We need 100,000 a year of the outer wall of a phone stand's turning head, which houses a camera and a charging socket and carries the phone's arm on its lid. Measure from the turning axis, front toward -y, heights above the desk. The outside begins at 62.6 with radius 24.46 and narrows by 1:100; the lid's seam crosses the axis at 98.6 and slopes down 9.5 degrees to the front. Below, 2 mm screws enter at (±18.7, 1) and (0, 18.7), height 59.8, and a ring's spigot of radius 22.8 rises 1 mm inside, with a notch 2 mm wide outward of each of these screws to let a rib pass. The lid's bosses stand on height 89.5 at (±16.8, -9.7) and, over a 1 mm board, at (±12.5, 14.8). The camera's black well, 12.8 x 19.6, passes the front at 79.3, framed by a bezel with 1.1 mm pegs 10.5 above and below; its bracket is screwed from below at (±9.4, -16.4), height 80. An indicator of 1.1 mm shines at 92.7. The USB-C mouth lies 23.5 behind the axis at 92.1.

The wall has openings in front and behind and fixings at three heights, which one ABS moulding can hold in place. It is up to 1.6 mm thick. Two cores meet at 89.5, so the bore narrows from both ends to that level, and the tabs for the lid lie there. Each tab is 1.5 mm thick with two gussets 6 mm high, because the arm's load pulls on its screw.

The lower screws need bosses 30 mm long. They are hollow from above, which keeps their plastic even, and a rib ties each to the wall. Two shorter ones take the camera's bracket.

Slides form the side openings: in front a window of 13 x 19.8 mm with notches for the bezel's pegs, and the indicator's hole; behind a slot of 9.2 x 3.5 mm. Round that slot the curved wall is cut flat to 0.4 mm from the socket's mouth, so that a plug's thick grip can't hold it out.

The part in build123d (millimetres):

```python
"""Head shell."""

import math
from build123d import *

SLOPE = 0.01  # draft of long walls, 1:100
DRAFT = math.degrees(math.atan(SLOPE))
LEAD_IN = 0.3
PILOT = 1.6
CLEAR = 2.3
BOSS = 4.6
BODY_D = 50
BODY_Z = 8.3
BAND_Z = 60.8
BAND_H = 1.8
HEAD_Z = BAND_Z + BAND_H
HEAD_WALL = 1.6
BAND_BORE_R = 21.9
SKIRT_Z = 58.6
TAB_T = 1.2
HUB_R = 15
POSTS = ((18.7, 1), (-18.7, 1), (0, 18.7))
TOP_Z, TOP_TILT, CAP_LAND = 99.2, 9.5, 0.6
LEDGE_Z, LEDGE_T, LEDGE_W, GUSSET_T, GUSSET_H = 89.5, 1.5, 6.8, 1.2, 6  # tabs that the cap is screwed to
CAP_FRONT, CAP_REAR = ((16.8, -9.7), (-16.8, -9.7)), ((12.5, 14.8), (-12.5, 14.8))
USB_W = 8.94
USB_H = 3.16
USB_MOUTH_Y = 23.5
USB_OPENING = (9.2, 3.5)
USB_FLAT, USB_FLAT_H = 0.4, 7.4  # the plug's 6.5 high grip must come within 0.45 of the mouth
LENS_Z = 79.3
BEZEL_W = 15.4
BEZEL_H = 22.2
BEZEL_CORNER = 4
BEZEL_WALL = 1.2
BEZEL_PEG_D = 1.1
WING_T = 1.4
WING_X = 9.4
WING_Y = -16.4
PINHOLE_D, PINHOLE_Z = 1.1, 92.7
BOARD_T = 1
SOCKET_OUTLINE = ((-15.4, 7.3), (15.4, 7.3), (15.4, 15.6), (12.6, 18), (7, 21), (5.4, 21), (5.4, 22.3),
                  (-5.4, 22.3), (-5.4, 21), (-7, 21), (-12.6, 18), (-15.4, 15.6))
STAND = (Align.CENTER, Align.CENTER, Align.MIN)
TOP = Plane(Location((0, 0, TOP_Z), (TOP_TILT, 0, 0)))
CAP_SEAM = TOP.offset(-CAP_LAND)
USB_Z = LEDGE_Z + BOARD_T + USB_H / 2
BEZEL_PEG_Z = (BEZEL_H - BEZEL_WALL) / 2
WING_SCREWS = [(s * WING_X, WING_Y) for s in (1, -1)]


def skin(z):
    """Outer radius of the body at height z."""
    return BODY_D / 2 - (z - BODY_Z) * SLOPE


def across(y):
    """The plane at y, with x and z as sketch axes; it faces the front."""
    return Plane.XZ.offset(-y)


def polygon(points, plane=Plane.XZ):
    with BuildSketch(plane) as sketch:
        Polygon(*points, align=None)
    return sketch.sketch


def rectangle(plane, w, h, at=(0, 0), r=0):
    with BuildSketch(plane) as sketch:
        with Locations(at):
            RectangleRounded(w, h, r) if r else Rectangle(w, h)
    return sketch.sketch


def oval(y, inset=0.0, height=BEZEL_H):
    """The bezel's outline: straight sides and arched ends."""
    with BuildSketch(across(y)) as sketch:
        Circle(height / 2 - inset)
        Rectangle(BEZEL_W - 2 * inset, 2 * height, mode=Mode.INTERSECT)
        fillet(sketch.vertices().filter_by(lambda v: abs(v.Y) > 1), BEZEL_CORNER - inset)
    return sketch.sketch


def peg(root, tip, d, mode=Mode.ADD):
    """A boss or a core pin with draft: d across at its tip, wider at its root."""
    way = Vector(tip) - Vector(root)
    with Locations(Plane(root, z_dir=way)):
        Cone(d / 2 + way.length * SLOPE, d / 2, way.length, align=STAND, mode=mode)


def pilot_hole(mouth, end, d=PILOT):
    """A cored hole for a tapping screw: d at its mouth, with draft and a lead-in."""
    peg(mouth, end, d - 2 * SLOPE * (Vector(end) - Vector(mouth)).length, Mode.SUBTRACT)
    with Locations(Plane(mouth, z_dir=Vector(end) - Vector(mouth))):
        Cone(d / 2 + LEAD_IN, d / 2 - LEAD_IN, 2 * LEAD_IN, align=STAND, mode=Mode.SUBTRACT)


def drill(mouth, end, d, lead=0.0):
    """A straight hole, with a lead-in at its mouth if asked."""
    way = Vector(end) - Vector(mouth)
    with Locations(Plane(mouth, z_dir=way)):
        Cylinder(d / 2, way.length, align=STAND, mode=Mode.SUBTRACT)
        if lead:
            Cone(d / 2 + lead, d / 2 - lead, 2 * lead, align=STAND, mode=Mode.SUBTRACT)


def cone_section(z0, z1, wall=0.0, zero=0.0):
    """Half section of the body's cone, less a wall, with heights counted from zero."""
    return polygon([(0, z0 - zero), (skin(z0) - wall, z0 - zero), (skin(z1) - wall, z1 - zero), (0, z1 - zero)])


def head_bore_section():
    """The head's inside: it narrows from both ends to the ledge, where the two cores meet."""
    waist, reach = skin(LEDGE_Z) - HEAD_WALL, 20
    foot = skin(HEAD_Z) - HEAD_WALL
    rebate = [(foot + 0.2, HEAD_Z), (foot + 0.18, HEAD_Z + 1.2), (foot - 0.02, HEAD_Z + 2)]  # for the silver ring's spigot
    return polygon([(0, HEAD_Z), *rebate, (waist, LEDGE_Z), (waist + reach * SLOPE, LEDGE_Z + reach), (0, LEDGE_Z + reach)])


def head_bosses():
    """Place and lower end of the bosses for the three lower screws and for the camera's bracket."""
    return [(at, SKIRT_Z + TAB_T) for at in POSTS] + [(at, LENS_Z + WING_T / 2) for at in WING_SCREWS]


with BuildPart() as shell:
    revolve(cone_section(HEAD_Z, TOP_Z + 8), Axis.Z)
    revolve(head_bore_section(), Axis.Z, mode=Mode.SUBTRACT)
    split(bisect_by=CAP_SEAM, keep=Keep.BOTTOM)
    for (x, y), foot in head_bosses():  # long bosses, each tied to the wall by a rib
        peg((x, y, LEDGE_Z), (x, y, foot), BOSS)
        extrude(rectangle(Plane((x, y, LEDGE_Z), x_dir=(x, y, 0), z_dir=(0, 0, -1)), 4.9, 1.6, (2.45, 0)), LEDGE_Z - max(foot, HEAD_Z), taper=DRAFT)
        peg((x, y, LEDGE_Z), (x, y, foot + 7), 2.6, Mode.SUBTRACT)
        pilot_hole((x, y, foot), (x, y, foot + 7))
    for x, y in CAP_FRONT + CAP_REAR:
        tab = Plane((x, y, LEDGE_Z), x_dir=(x, y, 0), z_dir=(0, 0, -1))
        extrude(rectangle(tab, 6, LEDGE_W + 0.2, (0.6, 0), 0.5), LEDGE_T, taper=2)
        drill(tab.origin, tab.offset(LEDGE_T).origin, CLEAR)
        for v in (LEDGE_W - GUSSET_T) / 2, (GUSSET_T - LEDGE_W) / 2:  # a gusset on each side of the screw's head
            loft([rectangle(tab.offset(LEDGE_T), 4.4, GUSSET_T, (0.9, v)), rectangle(tab.offset(LEDGE_T + GUSSET_H), 0.3, GUSSET_T - 0.2, (3.4, v))])
    front = Pos(0, 0, LENS_Z) * oval(-HUB_R, BEZEL_WALL)
    extrude(front, BODY_D / 2, mode=Mode.SUBTRACT)
    for s in (1, -1):  # notches for the bezel's pegs
        extrude(rectangle(across(-HUB_R), BEZEL_PEG_D + 0.2, 2.4, (0, LENS_Z + s * (BEZEL_PEG_Z - 0.6)), 0.6), BODY_D / 2, mode=Mode.SUBTRACT)
    drill((0, -BODY_D / 2, PINHOLE_Z), (0, -HUB_R, PINHOLE_Z), PINHOLE_D + 0.12)
    with BuildSketch(across(BAND_BORE_R)):  # charging socket's opening
        with Locations((0, USB_Z)):
            SlotOverall(*USB_OPENING)
    extrude(amount=-4, mode=Mode.SUBTRACT)
    extrude(rectangle(across(USB_MOUTH_Y + USB_FLAT), 2 * USB_W, USB_FLAT_H, (0, USB_Z)), -1, mode=Mode.SUBTRACT)
    extrude(rectangle(Plane.XY.offset(LEDGE_Z), 11.2, 2, (0, SOCKET_OUTLINE[6][1] - 0.85)), 20, taper=-DRAFT, mode=Mode.SUBTRACT)  # room for its board

result = shell.part
```
